One side of a robot's upper arm runs from the free end of the shoulder joint to the elbow motor's mount. Distances are along the arm from the shoulder axis, and sideways from the arm's mid-plane. At 0, a ball bearing 23 mm outside lies from 32.5 to 36.5 mm sideways; the shoulder motor fills everything within 35.2 mm of its axis out to 32. Two spacers at 88 and 146 mm, and the elbow mount at 202.5 and 215, offer faces at 15 mm sideways with M3 threads 7 mm above and below the centre line; the mount also has 3 mm dowels at 208.75, at the same heights. A cover takes M3 screws at 103 and 166 on the centre line, and leaves room out to 37.5 mm at the shoulder and 21 at the elbow. The bearing brings up to 640 N, and this side shares 36 N m of bending equally with the other. Build rate: 300 a year.

The faces lie 18 mm apart sideways, so the plate is cranked. Milled from solid 6061-T6 it needs no bending tool, and bore and dowel holes stay true to each other.

It is 4 mm thick at both levels. The inner face starts to slope at 36.5 mm, just past the motor. The slope itself is about twice as thick, because the bending moment twists it there.

The bearing sits 3.5 mm deep in a 23.05 mm bore, bonded, against a 0.5 mm outer lip that opens to 21.5 mm. The plate is 37 mm tall round the bearing, 31 at the first spacer and 27 at the elbow. Two 15 mm slots take out weight near the centre line, where bending is least. At the outer one the stress is 18,000 × 13.9 / 6,040 = 41 MPa.

Screws are countersunk to stay under the cover. The dowel holes line up the bearing with the partner plate.

CAD program (FreeCAD, mm):

```python
"""Upper arm idler plate."""

import FreeCAD as App
import Part
from FreeCAD import Vector

UPPER_ARM = 264
CLEARANCE = {2: 2.2, 2.5: 2.9, 3: 3.4, 4: 4.5}
SUNK_HEAD = 2.24  # countersunk head, in diameters
LEAD_IN = 0.3
SLIP = 0.02
GLUE = 0.05
PIN_D = 3
IDLER_OD = 23
IDLER_LIP = 0.5
IDLER_LIP_D = 21.5
FORK, WEB, SHEET = 33, 15, 4  # inner half widths at the root and along the link; plate thickness
UPPER_KNEE = ((36.5, 69), (42, 81))
KNEE_R = 6
CHEEK_R = 18.5
STRIP = 15.5
TIP_STRIP = 13.5
SCREW_ROW = 7
UPPER_SPACERS = (88, 146)
UPPER_BOSSES = (103, 166)
UPPER_WINDOWS = ((124, 30), (186, 26))
WINDOW_W = 15
NECK_STEP = 44.5
TONGUE_SCREWS = (49, 61.5)

PY = Vector(0, 1, 0)
NY = Vector(0, -1, 0)
UPPER_SCREWS = [(x, z) for x in (*UPPER_SPACERS, *(UPPER_ARM - s for s in TONGUE_SCREWS)) for z in (-SCREW_ROW, SCREW_ROW)]
TONGUE_PIN = sum(TONGUE_SCREWS) / 2  # dowels between the screws line up each plate's bore
UPPER_PINS = [(UPPER_ARM - TONGUE_PIN, z) for z in (-SCREW_ROW, SCREW_ROW)]


def drill(seats, d, depth, into):
    return [Part.makeCylinder(d / 2, depth, seat, into) for seat in seats]


def countersink(seats, d, top, into):
    return [Part.makeCone(top / 2, d / 2, (top - d) / 2, seat, into) for seat in seats]


def sunk_holes(seats, d, depth, into):
    return drill(seats, CLEARANCE[d], depth, into) + countersink(seats, CLEARANCE[d], SUNK_HEAD * d, into)


def cranked(knee):
    """A wide band of plate that steps in from the fork to the web. The joint's torque twists the knee, so it is twice as thick."""
    (leave, meet), (fall, foot) = knee
    points = [(-300, FORK), (leave, FORK), (meet, WEB), (300, WEB), (300, WEB + SHEET), (foot, WEB + SHEET), (fall, FORK + SHEET), (-300, FORK + SHEET)]
    profile = Part.makePolygon([Vector(x, y, -300) for x, y in points + points[:1]])
    band = Part.Face(profile).extrude(Vector(0, 0, 600))
    bends = [e for e in band.Edges if e.BoundBox.ZLength > 500 and abs(e.CenterOfMass.x) < 200]
    return band.makeFillet(KNEE_R, bends)


def window(x, length):
    r = WINDOW_W / 2
    a, b = x - length / 2 + r, x + length / 2 - r
    wire = Part.Wire([
        Part.makeLine(Vector(a, 0, -r), Vector(b, 0, -r)),
        Part.Arc(Vector(b, 0, -r), Vector(b + r, 0, 0), Vector(b, 0, r)).toShape(),
        Part.makeLine(Vector(b, 0, r), Vector(a, 0, r)),
        Part.Arc(Vector(a, 0, r), Vector(a - r, 0, 0), Vector(a, 0, -r)).toShape(),
    ])
    return Part.Face(wire).extrude(PY * (2 * FORK))


def upper_outline():
    half = [(0, CHEEK_R), (UPPER_KNEE[1][0], CHEEK_R), (UPPER_SPACERS[0], STRIP), (UPPER_ARM - NECK_STEP, TIP_STRIP)]
    sides = Part.makePolygon([Vector(x, 0, -z) for x, z in half] + [Vector(x, 0, z) for x, z in half[::-1]])
    cheek = Part.Arc(Vector(0, 0, CHEEK_R), Vector(-CHEEK_R, 0, 0), Vector(0, 0, -CHEEK_R)).toShape()
    return Part.Face(Part.Wire(sides.Edges + [cheek]))


UPPER_FIXINGS = [(x, 0) for x in UPPER_BOSSES]


def seats(spots):
    return [Vector(x, WEB + SHEET, z) for x, z in spots]


part = upper_outline().extrude(PY * (2 * FORK))
part = part.cut([window(x, length) for x, length in UPPER_WINDOWS])
part = part.common(cranked(UPPER_KNEE))
part = part.cut(sunk_holes(seats(UPPER_SCREWS), 3, SHEET, NY))
part = part.cut(drill(seats(UPPER_PINS), PIN_D + SLIP, SHEET, NY))
part = part.cut(drill(seats(UPPER_FIXINGS), 3, SHEET, NY))

mouth = [Vector(0, FORK, 0)]
part = part.cut(drill(mouth, IDLER_LIP_D, SHEET, PY))
part = part.cut(drill(mouth, IDLER_OD + GLUE, SHEET - IDLER_LIP, PY))
part = part.cut(countersink(mouth, IDLER_OD + GLUE, IDLER_OD + GLUE + 2 * LEAD_IN, PY))

result = part
Part.show(result)
```
